On each side of a camera tower, a strip of aluminium post would show between the black front panel and the white body covers. A white trim must hide it. From the post's front edge, the outer flank runs 80 mm back; the front panel's rim stands 14 mm forward, and the body covers' inner faces come to within 37 mm behind that edge. The trim fills the height from the foot of the front panel to a tower shell that begins 452.6 mm higher and stands 3 mm out from the post. Indoors, it carries no load but a passing hand. Make 700 a year.

Everything this trim touches is flat, so it can be a flat strip. I rout it from white ABS sheet, which needs no tool of its own, and the same piece fits both sides of the tower. A laser would melt and brown the white edges, which show, and ABS gives off poisonous fumes under it.

Sheet 3 mm thick brings its face flush with the shell above. It is 451.4 mm long, which leaves a 1.2 mm seam there. In depth it is 62 mm: 22 mm stand forward of the post, past the rim of the front panel, and 40 mm lie on the post. That 40 mm is a broad surface for adhesive, so no screw shows, and it carries the back edge about 3 mm past the covers' inner faces, where no metal can be seen.

The corners get a 1 mm radius.

The part in build123d (millimetres):

```python
"""Tower cheek. The white flank of the tower below its shells.

x runs back, with the post's front edge at x = -248; y runs up, with the front panel's foot at y = 257.
"""

from build123d import *

WALL = 3  # thermoformed covers
SEAM = 1.2  # gap between two covers
RIM_Y = -270
SHELL_Z = 709
FACE_Z = 257
POST_Y = -208


def outline(corners, radius=0):
    """A polygon; a corner's third number is its own radius."""
    points = [c[:2] for c in corners]
    if sum(a[0] * b[1] - a[1] * b[0] for a, b in zip(points, points[1:] + points[:1])) < 0:
        points.reverse()
    with BuildSketch() as sketch:
        Polygon(*points, align=None)
        for c in corners:
            if r := c[2] if len(c) > 2 else radius:
                fillet(sketch.vertices().sort_by_distance((c[0], c[1], 0))[0], r)
    return sketch.sketch


with BuildPart() as cheek:
    extrude(outline([(RIM_Y, FACE_Z), (POST_Y, FACE_Z), (POST_Y, SHELL_Z - SEAM / 2), (RIM_Y, SHELL_Z - SEAM / 2)], 1), amount=WALL)

result = cheek.part
```
